- Job: close the radio gap between a module cage and the metal panel that it pokes through, and earth the module inside.
- Distances run inward from the cage's mouth.
- Cage: 14 x 8.95 inside, 0.25 wall, outer corners of 0.5 radius. The middle 6 mm of its underside is a moving latch and must stay free.
- Panel: opening 15.25 x 10.4, centred on the cage, from 2.7 to 3.56. It is slid on from the front, after this part is fitted.
- Module: 13.55 x 8.55, resting on the cage's floor, swapped often.
- A circuit board lies close under the cage from 4.6 on, and a side flap of the cage starts at 7.6.
- Air up to 55 °C. Quantity: 200,000 a year.

The gap to bridge is only 0.375 at the sides and 0.475 above and below, and it varies with every panel. That calls for many soft fingers.

I use spring-hard nickel silver, 0.05 thick, cut and folded in a progressive die and spot-welded to the cage. Thirteen outer fingers, 2.5 wide, stand 0.25 proud of the opening: five on top, three on each side and one on each side of the latch. The panel touches them 2.66 from the band, so they reach 3 × 125,000 × 0.05 × 0.25 / (2 × 2.66²) = 331 MPa, rising to about 400 where the tip lands on the cage. Strip of 0.1 would double that and yield.

They rise away from the mouth, so the panel rides up them. They end at 6.8, ahead of the flap; the two below end at 4.4, short of the board.

Ten inner fingers hook round the mouth's edge, which stops the collar, and press on the module's top and sides. The band ends 3.1 from the middle underneath, clear of the latch.

The part in CadQuery (millimetres):

```python
"""Grounding collar. Zero: middle of the cage's mouth, with x inward.

Only MOUTH_X and FACE_X (the panel's outer face) run from the circuit board's edge. The bracket is the panel.
"""

from math import copysign, radians, tan
import cadquery as cq

MOUTH_X = -4.6
CAGE_W = 14
CAGE_H = 8.95
CAGE_T = 0.25
CAGE_R = 0.25
COLLAR_T, BAND_L, COLLAR_RETURN = 0.05, 0.9, 3.1
FINGER_W, FINGER_PITCH, FINGER_R = 2.5, 2.75, 0.5
TOP_FINGERS, SIDE_FINGERS = [[(i - count // 2) * FINGER_PITCH for i in range(count)] for count in (5, 3)]
FINGER_X, FINGER_FALL = (1.2, 3.9, 6.8), 4  # root, crest and tip; the tip lands on the cage as the bracket goes on
UNDER_Y, UNDER_END = 4.5, 4.4  # a finger on each side of the latch, which ends short of the board
GRIP_X, GRIP_LIFT, HOOK_R = (0.5, 3.6, 6.8), 0.1, 0.1  # inner fingers, hooked round the mouth
GRIP_W, TOP_GRIPS, SIDE_GRIPS = 2.3, (-4.75, -2.25, 2.25, 4.75), (-2.5, 0, 2.5)
MODULE_W, MODULE_H = 13.55, 8.55  # SFP module
FINGER_PRESS = 0.25  # by the bracket outside, and by a module inside
BRACKET_T = 0.86
FACE_X = -1.9
WINDOW = (15.25, 10.4)


def bent_strip(workplane, points, radius, thickness):
    """The section of a bent sheet, from the corners of its middle line and its inner radius."""
    half = thickness / 2
    line = [cq.Vector(*p) for p in points]
    normals = [cq.Vector(a.y - b.y, b.x - a.x).normalized() for a, b in zip(line, line[1:])]

    bends = []  # centre, signed radius of the middle line, and directions to the start, middle and end of the arc
    for corner, n, m in zip(line[1:-1], normals, normals[1:]):
        r = copysign(radius + half, n.cross(m).z)
        bends.append((corner + (n + m) * (r / (1 + n.dot(m))), r, (n, (n + m).normalized(), m)))

    # out along one side of the sheet and back along the other
    first, last = normals[0] * half, normals[-1] * half
    start = line[0] + first
    section = workplane.moveTo(start.x, start.y)
    for centre, r, directions in bends:
        a, middle, b = [centre + d * (half - r) for d in directions]
        section = section.lineTo(a.x, a.y).threePointArc(middle, b)
    for end in (line[-1] + last, line[-1] - last):
        section = section.lineTo(end.x, end.y)
    for centre, r, directions in reversed(bends):
        a, middle, b = [centre + d * (-half - r) for d in reversed(directions)]
        section = section.lineTo(a.x, a.y).threePointArc(middle, b)
    end = line[0] - first
    return section.lineTo(end.x, end.y).close()


def outer_finger(gap, end=FINGER_X[2]):
    """The middle line of a finger that bridges this gap to the bracket's window; 0 is the middle of the band."""
    root, crest, _ = FINGER_X
    height = (gap - COLLAR_T + FINGER_PRESS) * (crest - root) / (FACE_X + BRACKET_T - MOUTH_X - root)
    return [(0, 0), (root, 0), (crest, height), (end, height - (end - crest) * tan(radians(FINGER_FALL)))]


def inner_finger(gap):
    """Likewise, round the mouth's edge and across this gap to a module."""
    front, inside = -HOOK_R - COLLAR_T / 2, -CAGE_T - COLLAR_T
    heights = (0, gap - COLLAR_T + FINGER_PRESS, GRIP_LIFT)
    return [(BAND_L, 0), (front, 0), (front, inside), *[(x, inside - h) for x, h in zip(GRIP_X, heights)]]


def finger_rows():
    """Each row of fingers: its turn about the cage, its places along that side, its width, middle line and radius."""
    over, beside = (WINDOW[1] - CAGE_H) / 2 - CAGE_T, (WINDOW[0] - CAGE_W) / 2 - CAGE_T
    return [(0, TOP_FINGERS, FINGER_W, outer_finger(over), FINGER_R),
            *[(turn, SIDE_FINGERS, FINGER_W, outer_finger(beside), FINGER_R) for turn in (90, -90)],
            *[(turn, [UNDER_Y * turn / 180], FINGER_W, outer_finger(over, UNDER_END), FINGER_R) for turn in (180, -180)],
            (0, TOP_GRIPS, GRIP_W, inner_finger(CAGE_H - MODULE_H), HOOK_R),
            *[(turn, SIDE_GRIPS, GRIP_W, inner_finger((CAGE_W - MODULE_W) / 2), HOOK_R) for turn in (90, -90)]]


t = COLLAR_T
y, z = CAGE_W / 2 + CAGE_T + t / 2, CAGE_H / 2 + CAGE_T + t / 2
band = [(-COLLAR_RETURN, -z), (-y, -z), (-y, z), (y, z), (y, -z), (COLLAR_RETURN, -z)]
collar = bent_strip(cq.Workplane("YZ"), band, CAGE_R + CAGE_T, t).extrude(BAND_L)
for turn, places, width, line, radius in finger_rows():
    for p in places:
        side = cq.Workplane("XZ", origin=(0, p + width / 2, y if turn % 180 else z))
        finger = bent_strip(side, line, radius, t).extrude(width)
        collar = collar.union(finger.rotate((0, 0, 0), (1, 0, 0), turn))

result = collar
```
